This board carries a 10 kg battery inside a drum. Datum: middle of its front edge, top face; distances run aft.

- Drum: inside radius 177, axis 120 up; dome from 333.
- Bearers below, 38 wide, at 85 and 210. M6 bolts at ±42 over each: nuts on top in front, tee nuts (7.5 barrel, 19 x 1.5 flange) under the battery.
- Battery: 150 wide, from 159 to 304. A fall presses it down with 1,180 N.
- A 25 mm strap loops round battery and board at 250, with a small screw in the middle.
- Side strips: beyond ±99, from 159 to 197.
- Upright panel: 12 x 36 tenon, 82.5 right, at 192.
- Cleat: 4 mm screws from below, ±58 at 326.
- Stop: 4 mm screws, 0 and ±45 at 138.5.
- Connector clip: 3 mm screw, 56 right, at 62.
- Cable plugs rise from a grommet at 20.

All in mm. Dry. One a year.

The battery overhangs the rear bearer, and that sets the thickness. At the strap slots about 580 N acts 36 mm farther back, which makes 21 N m. The board is 178 mm wide there after the slots, so 12 mm plywood sees about 5 MPa. It is light work, and 12 mm also gives the screws enough wood.

The board is 208 mm wide in front, narrows to 194 mm to pass the side strips, and has its rear corners cut off for the dome. Its length is 339 mm, so the cleat has wood under it.

Tee nuts sit in 1.5 mm recesses, so the battery lies flat. The strap runs down through two slots of 8 x 35 mm close to the battery. The mortise is 43 mm long: the 36 mm tenon plus the cutter's 7 mm, so the round corners stay clear of it. A 44 mm hole, centred 18 mm aft of the grommet, lets the plugs through. All is routed from one sheet, and the cleat's screws are countersunk from below.

The part in build123d (millimetres):

```python
"""Floor board.

x = 0 is its middle, y = 0 its front edge and z = 0 its underside, so the brief's datum lies at z = 12.
Places named _Y, and MAIN_PLUG_AT, count from a point 62 (BOARD_Y) ahead of the front edge.
"""

from build123d import *

SIDES = (-1, 1)
CLEAR = {3: 3.4, 4: 4.5, 6: 6.6}  # clearance holes of metric screws
PILOT = 2.5
SHANK_HOLE = 4.2
COUNTERSINK = 8.0
SMALL_PILOT = 2
SUPPORT_Y = (147, 272)
BARREL_BOLT_X = 42
PLY = 12
BOARD_Y = 62
BOARD_OUTLINE = [(104, 0), (104, 135), (97, 148), (97, 323), (80, 339)]
TIMBER = 38
BATTEN = 19
TEE_FLANGE, TEE_FLANGE_THICK, TEE_BARREL = 19, 1.5, 7.5  # M6 tee nut
BATTERY_WIDTH = 150
BATTERY_LENGTH = 145
BATTERY_Y = 221
BATTERY_PLAY = 1.5
BACK_PLAY = 0.3
STOP_SCREW_PITCH = 45
CHEEK_LENGTH = 66
TENON_LENGTH = 36
ROUTER_R = 3.5
CLEAT_SCREW_X = 58
STRAP_Y = 312
STRAP_SLOT = (8, 35)
STOP_Y = BATTERY_Y - BATTERY_PLAY - TIMBER / 2
BATTERY_SIDE = BATTERY_WIDTH / 2 + BATTERY_PLAY
BACK_Y = BATTERY_Y + BATTERY_LENGTH + BACK_PLAY
CLEAT_Y = BACK_Y + PLY
LOOM_HOLE, LOOM_HOLE_Y = 44, 100  # in the floor board, over the barrel's grommet
MAIN_PLUG_AT = (56, 124)  # on the floor board by the mouth
DOWN = (0, 0, -1)


def facing(position, way):
    """A place whose z points that way."""
    return Plane(position, z_dir=way).location


def both_sides(half):
    """The closed outline of which the points are the +x half."""
    return [*half, *[(-x, y) for x, y in reversed(half)]]


BARREL_BOLTS = [(s * BARREL_BOLT_X, y) for y in SUPPORT_Y for s in SIDES]
CHEEK_X = BATTERY_SIDE + PLY / 2
CHEEK_Y = BATTERY_Y + CHEEK_LENGTH / 2
CLEAT_SCREWS = [(s * CLEAT_SCREW_X, CLEAT_Y + BATTEN / 2) for s in SIDES]
STOP_SCREWS = [(k * STOP_SCREW_PITCH, STOP_Y) for k in (-1, 0, 1)]
STRAP_SLOTS = [(s * (BATTERY_WIDTH + STRAP_SLOT[0]) / 2, STRAP_Y) for s in SIDES]
MORTISE = (PLY + 0.2, TENON_LENGTH + 2 * ROUTER_R)

with BuildPart() as board:
    with BuildSketch():
        Polygon(*both_sides(BOARD_OUTLINE), align=None)
        with Locations([(x, y - BOARD_Y) for x, y in STRAP_SLOTS]):
            SlotOverall(*STRAP_SLOT[::-1], rotation=90, mode=Mode.SUBTRACT)
        with Locations((CHEEK_X, CHEEK_Y - BOARD_Y)):
            RectangleRounded(*MORTISE, ROUTER_R, mode=Mode.SUBTRACT)
        with Locations((0, LOOM_HOLE_Y - BOARD_Y)):
            Circle(LOOM_HOLE / 2, mode=Mode.SUBTRACT)
    extrude(amount=PLY)
    with Locations([(x, y - BOARD_Y, PLY) for x, y in BARREL_BOLTS[:2]]):
        Hole(CLEAR[6] / 2)
    with Locations([(x, y - BOARD_Y, PLY) for x, y in BARREL_BOLTS[2:]]):
        CounterBoreHole(TEE_BARREL / 2, TEE_FLANGE / 2 + 0.5, TEE_FLANGE_THICK)
    with Locations([facing((x, y - BOARD_Y, 0), DOWN) for x, y in CLEAT_SCREWS]):
        CounterSinkHole(SHANK_HOLE / 2, COUNTERSINK / 2, counter_sink_angle=90)
    with Locations([(x, y - BOARD_Y, PLY) for x, y in [*STOP_SCREWS, (0, STRAP_Y)]]):
        Hole(PILOT / 2)
    with Locations((MAIN_PLUG_AT[0], MAIN_PLUG_AT[1] - BOARD_Y, PLY)):
        Hole(SMALL_PILOT / 2)

result = board.part
```
